- One half of a hollow float that rights a pool cleaner under water. The whole float must lift at least 1.1 N.
- Datum: the ball's centre, in the seam plane.
- Other half: ASA, 69 mm outside diameter, hollow of 64.2 mm. Its seam has a rebate 2.05 mm deep, open to the inside and reaching 33.2 mm radius. On the fin's side the rebate runs straight, 30.7 mm from the centre.
- The pair sits for good in a 69.1 mm spherical saddle on an ASA fin. A key on the fin, 14 mm long, 3.2 mm thick and 2.45 mm high, lies across the seam, half in each shell.
- It must stay watertight at 3 m depth, 0.3 bar.
- Sun, chlorine, knocks against pool walls.
- 60,000 a year.

Lift settles the wall. A 69 mm ball displaces 172 cm³; with 2.4 mm walls it weighs about 36 g and lifts 1.3 N. At 3 m the wall stress is only 0.03 × 34.5 / (2 × 2.4) = 0.2 MPa.

ASA stands the sun, and being the same plastic as its neighbours it welds to one and cements to the other. The half ball is injection moulded, parted at its rim.

The lip is 2 mm high and about 1 mm wide, and fills the rebate with 0.05 mm to spare. On its tip runs a ridge 0.7 mm wide and 0.45 mm high, which stands proud of the rebate's depth and melts under ultrasound. Lip and ridge run unbroken round the seam, since any gap would leak.

A keyway 2.5 mm deep takes half the fin's key. The hollow is flattened behind it, so the wall doesn't thin there. A slight raised ring marks the outside.

The part in CadQuery (millimetres):

```python
"""Float shell with lip."""

import math
import cadquery as cq

DRAFT = 1
WEB_T = 3.2
FLOAT_R = 34.5
FLOAT_WALL = 2.4
FLOAT_RING_R = 24
KEY_L, KEY_DEPTH, WELD_LIP, WELD_LIP_H, GLUE = 14, 2.5, 1.1, 2, 0.05
DIRECTOR_W, DIRECTOR_H = 0.7, 0.45  # the ridge on the lip that melts in welding


def slope(degrees):
    return math.tan(math.radians(degrees))


def float_seam(grow, z=0):
    """The edge of the float's hollow at the seam, which is flattened behind the keyway, grown outward."""
    r = FLOAT_R - FLOAT_WALL + grow
    x = KEY_DEPTH + FLOAT_WALL - FLOAT_R - grow
    y = math.sqrt(r**2 - x**2)
    return cq.Workplane("XY", origin=(0, 0, z)).moveTo(x, -y).threePointArc((r, 0), (x, y)).close().val()


def seam_ring(inner, outer, height, lean):
    """A ring all round the seam from z = 0, whose sides lean in toward its top."""
    ring = cq.Solid.makeLoft([float_seam(outer), float_seam(outer - lean, height)], True)
    hollow = cq.Solid.makeLoft([float_seam(inner), float_seam(inner + lean, height)], True)
    return cq.Workplane(obj=ring).cut(cq.Workplane(obj=hollow))


def on_ball(r, angle):
    return r * math.cos(math.radians(angle)), r * math.sin(math.radians(angle))


def float_shell():
    """Half a ball on z = 0, with an unbroken lip, and half of the keyway toward -x."""
    ring = math.degrees(math.acos(FLOAT_RING_R / FLOAT_R))
    wall = cq.Plane(
        origin=(KEY_DEPTH + FLOAT_WALL - FLOAT_R, 0, 0), xDir=(0, 1, 0), normal=(1, 0, -slope(DRAFT))
    )
    room = (
        cq.Workplane("XY")
        .sphere(FLOAT_R - FLOAT_WALL)
        .intersect(cq.Workplane(wall).rect(2 * FLOAT_R, 2 * FLOAT_R).extrude(2 * FLOAT_R))
    )
    keyway = cq.Workplane("XY", origin=(-FLOAT_R, 0, 0)).box(2 * KEY_DEPTH, KEY_L + 2 * GLUE, WEB_T + 2 * GLUE)
    return (
        cq.Workplane("XZ")
        .lineTo(FLOAT_R, 0)
        .threePointArc(on_ball(FLOAT_R, (ring - 1.5) / 2), on_ball(FLOAT_R, ring - 1.5))
        .threePointArc(on_ball(FLOAT_R + 0.3, ring), on_ball(FLOAT_R, ring + 1.5))
        .threePointArc(on_ball(FLOAT_R, (ring + 1.5 + 90) / 2), (0, FLOAT_R))
        .close()
        .revolve(360, (0, 0), (0, 1))
        .cut(room)
        .union(seam_ring(0.05, WELD_LIP, -WELD_LIP_H, 0.05))
        .cut(keyway)
    )


director = seam_ring(
    (WELD_LIP - DIRECTOR_W) / 2, (WELD_LIP + DIRECTOR_W) / 2, -DIRECTOR_H, DIRECTOR_W / 2 - 0.05
).translate((0, 0, -WELD_LIP_H))

result = float_shell().union(director)
```
